- Carries a drone's small electronics as one unit that can be lifted out for repair.
- Datum: the middle of the tray's place, on top of its supports; x across, y aft, in mm.
- Supports: four 14 mm square blocks with M4 threads at x = ±49, y = ±68. Side walls stand at x = ±56.
- Autopilot 44 × 80, centred at (0, −13), on four 10 mm gel dampers at x = ±15, y = −45 and 19.
- Radio 57 × 30 at (0, 53); receiver 24 × 46 at (−40, −17); regulator 22 × 42 at (−42, 35). A small socket takes x = 37 to 47, y = −46 to −33. All stick on with tape or adhesive.
- Together they weigh about 150 g; a landing reaches 17 g, so 25 N.
- Dry inside the body. 150 a year.

Only 25 N act here, but the tray must stay flat under the dampers and weigh little. A 3 mm plywood sheet does that, and the laser cuts outline and holes in one pass.

It measures 110 × 150 mm with 6 mm corners. That leaves 1 mm to each side wall, so it lifts straight out once its four M4 screws are undone. Their holes are 4.5 mm, which lets each screw lie 0.25 mm off. Blocks placed by hand can err by more, so they must be bonded to the walls while screwed to a tray, which sets their pitch.

The units fix what may be cut away. Between the dampers, a window of 40 × 48 mm lies under the autopilot and keeps 3 mm from the dampers' edges. On the side without receiver and regulator, a slot of 60 × 16 mm runs beside autopilot and radio. Everything that sticks to the tray keeps a full surface under it.

CAD program (OpenSCAD, mm):

```openscad
// Avionics tray.

$fn = 96;

PLY = 3;
CLEAR_4 = 4.5;  // clearance hole for an M4 screw
TRAY = [110, 150];
TRAY_Y = 723;
TRAY_RAIL_X = 57.5;
CLEAT = 14;
TRAY_SCREWS = [for (x = [1, -1], y = [-1, 1]) [x * (TRAY_RAIL_X - (PLY + CLEAT) / 2), y * 68]];
AUTOPILOT_Y = 710;
RECEIVER_AT = [-40, 706];

module rounded_rectangle(size, r) {
    offset(r = r)
        square([size[0] - 2 * r, size[1] - 2 * r], center = true);
}

// Slot along y, length measured over the round ends
module slot(length, width) {
    hull()
        for (y = [-1, 1])
            translate([0, y * (length - width) / 2])
                circle(d = width);
}

module tray() {
    linear_extrude(height = PLY)
        difference() {
            rounded_rectangle(TRAY, 6);
            for (p = TRAY_SCREWS)
                translate(p)
                    circle(d = CLEAR_4);
            translate([0, AUTOPILOT_Y - TRAY_Y])
                rounded_rectangle([40, 48], 10);
            translate([-RECEIVER_AT[0], 20])
                slot(60, 16);
        }
}

tray();
```
